Inside a bench pressure gauge, one block joins the lines from the pressure valve, vacuum valve, vent valve, monitor gauge, volume adjuster and test post, and also carries a relief valve and the filter that feeds the measuring head. It lies against the 1.52 mm rear panel, which has a 22 mm hole for the filter on the block's centre and 4.5 mm holes 26 mm to either side; the pressure line arrives from the left, the vent line from the right and the other four from the front, all in tube of 4 mm bore, and every connection is a male G1/8 with a 6 mm stud, and all but the filter have a hexagon of up to 14 mm that is tightened with a socket. The gas is dry, from rough vacuum to 3 bar, the case's top is 43 mm above the block's centre, and 200 blocks are needed a year.

Eight G1/8 connections have to share one volume without throttling it. A straight 8 mm gallery runs the full length of the block; its 50 mm² is four times the area of a 4 mm tube.

The block is drawn C360 bar, 20 x 30 mm, milled to 130 mm and then drilled and tapped. Brass drills cleanly, and flat faces give the fittings something to seal on. Each port is a plain drilling that meets the gallery, so nothing needs plugging. Tumbling takes the burrs off the outer edges.

The pressure and vent lines use the gallery's own ends. Five ports face forward at 22 mm pitch, which leaves room for a socket between neighbouring fittings; the relief valve takes the middle one. The filter's port is opposite, at the panel's 22 mm hole.

Two M4 threads, 8 mm deep, meet the panel's small holes. Their drill points stop 1.3 mm short of the gallery, so the mounting screws cannot leak.

CAD program (FreeCAD, mm):

```python
"""Manifold, drawn lying on its back.

The origin is the middle of the face against the rear panel; z, UP here, points to the
case's front, and y to its top.
"""

import math

import FreeCAD as App
import Part
from FreeCAD import Vector

POINT = math.tan(math.radians(20)) / 2  # length of a 140 degree drill point, in diameters
PORT = (9.73, 0.907, 8)  # G1/8: diameter, pitch, depth
MANIFOLD_L, MANIFOLD_W, MANIFOLD_H, GALLERY_Z, GALLERY_D = 130, 20, 30, 15, 8
MANIFOLD_PORTS = [Vector(x, 0, MANIFOLD_H) for x in (-44, -22, 22, 44, 0)]  # the last takes the relief valve
MANIFOLD_REAR = Vector(0, 0, 0)
MANIFOLD_SCREWS, MANIFOLD_TAP = [(-26, 0), (26, 0)], (4, 0.7, 8)
UP, DOWN = Vector(0, 0, 1), Vector(0, 0, -1)


def core(thread):
    d, pitch, depth = thread
    return round(d - pitch, 1)


def bored(d, depth, place, direction):
    return Part.makeCylinder(d / 2, depth, place, direction)


def drilled(d, depth, place, direction):
    """A bore with a drill point beyond its depth."""
    point = Part.makeCone(d / 2, 0, POINT * d, place + direction * depth, direction)
    return bored(d, depth, place, direction).fuse(point)


def tapped(thread, place, direction):
    """The thread, and its core drilled 1.6 pitches deeper."""
    d, pitch, depth = thread
    return [
        bored(d, depth, place, direction),
        drilled(core(thread), depth + 1.6 * pitch, place, direction),
    ]


manifold = Part.makeBox(
    MANIFOLD_L, MANIFOLD_W, MANIFOLD_H, Vector(-MANIFOLD_L / 2, -MANIFOLD_W / 2, 0)
)

holes = [bored(GALLERY_D, MANIFOLD_L, Vector(-MANIFOLD_L / 2, 0, GALLERY_Z), Vector(1, 0, 0))]
for s in (-1, 1):
    holes += tapped(PORT, Vector(s * MANIFOLD_L / 2, 0, GALLERY_Z), Vector(-s, 0, 0))
for port in MANIFOLD_PORTS:
    holes.append(bored(PORT[0], PORT[2], port, DOWN))
for port in MANIFOLD_PORTS[:-1]:
    holes.append(drilled(core(PORT), GALLERY_Z, port, DOWN))
# the relief valve's port and the rear port meet in one straight bore
holes.append(bored(PORT[0], PORT[2], MANIFOLD_REAR, UP))
holes.append(bored(core(PORT), MANIFOLD_H, MANIFOLD_REAR, UP))
for x, y in MANIFOLD_SCREWS:
    holes += tapped(MANIFOLD_TAP, Vector(x, y, 0), UP)

for hole in holes:
    manifold = manifold.cut(hole)

result = manifold.removeSplitter()
Part.show(result)
```
